- The fixed pole of a small trip magnet, which attracts an armature when a short circuit flows in the coil around it.
- Datum: inner face of a steel yoke plate, 1.2 mm thick, with a 3.3 mm hole. The core is fastened here for life and must pass its flux into the plate.
- Coil tube: plastic, 4.2 mm bore, starting at the datum.
- Armature: 3.9 mm diameter; its face rests 9.4 mm from the datum and needs 2 mm of travel.
- Striker: a 1.5 mm plastic rod on the armature, which passes right through the core and yoke.
- Return spring: 2.4 mm outside, 8.5 mm long at rest, between armature and core.
- Pull needed: about 6.4 N with the gap open. The armature must drop back when the current ends.
- 60,000 a year.

Rod and spring both have to pass inside a pole only 4.14 mm thick, so the question is how much steel remains. A 2.6 mm pocket for the spring leaves a ring of 8.2 mm². Pulling 6.4 N there takes about 1.4 T, which low-carbon steel carries without saturating. Such steel also keeps little magnetism, so the spring can return the armature.

The pocket is 6.5 mm deep and ends on a web that seats the spring. The web's 1.8 mm hole clears the 1.5 mm rod.

A 3.26 mm neck enters the yoke and stands 0.4 mm proud, enough to be peened over. The shoulder behind it pulls up against the plate and gives the flux a broad way across. From there the core is 7.4 mm long, leaving the 2 mm gap.

Cold heading forms neck and pocket from both ends of a slug with hardly any waste; the web is then pierced. Zinc plating protects the steel from rust.

The part in build123d (millimetres):

```python
"""Core. Its neck is riveted into the yoke. Origin at the neck's free end, z toward the armature; the datum, the yoke's inner face, is at z = 1.6"""

from build123d import *

TUBE_BORE = 4.2
CORE_LONG = 9
NECK_D = 3.3
NECK_LONG = 1.6
Y = Plane.XZ


def poly(*corners):
    """A closed outline; a corner's third number is its radius."""
    with BuildSketch() as sketch:
        Polygon(*[c[:2] for c in corners], align=None)
        for x, y, radius in (c for c in corners if len(c) == 3):
            fillet(sketch.vertices().sort_by_distance((x, y, 0))[0], radius)
    return sketch.face()


def round_piece(*profile):
    with BuildPart() as piece:
        revolve(Y.location * poly(*profile), Axis.Z)
    return piece.part


neck, out = NECK_D / 2 - 0.02, TUBE_BORE / 2 - 0.03

result = round_piece((0.9, 0), (neck, 0), (neck, NECK_LONG), (out, NECK_LONG), (out, CORE_LONG, 0.2), (1.3, CORE_LONG), (1.3, 2.5), (0.9, 2.5))
```
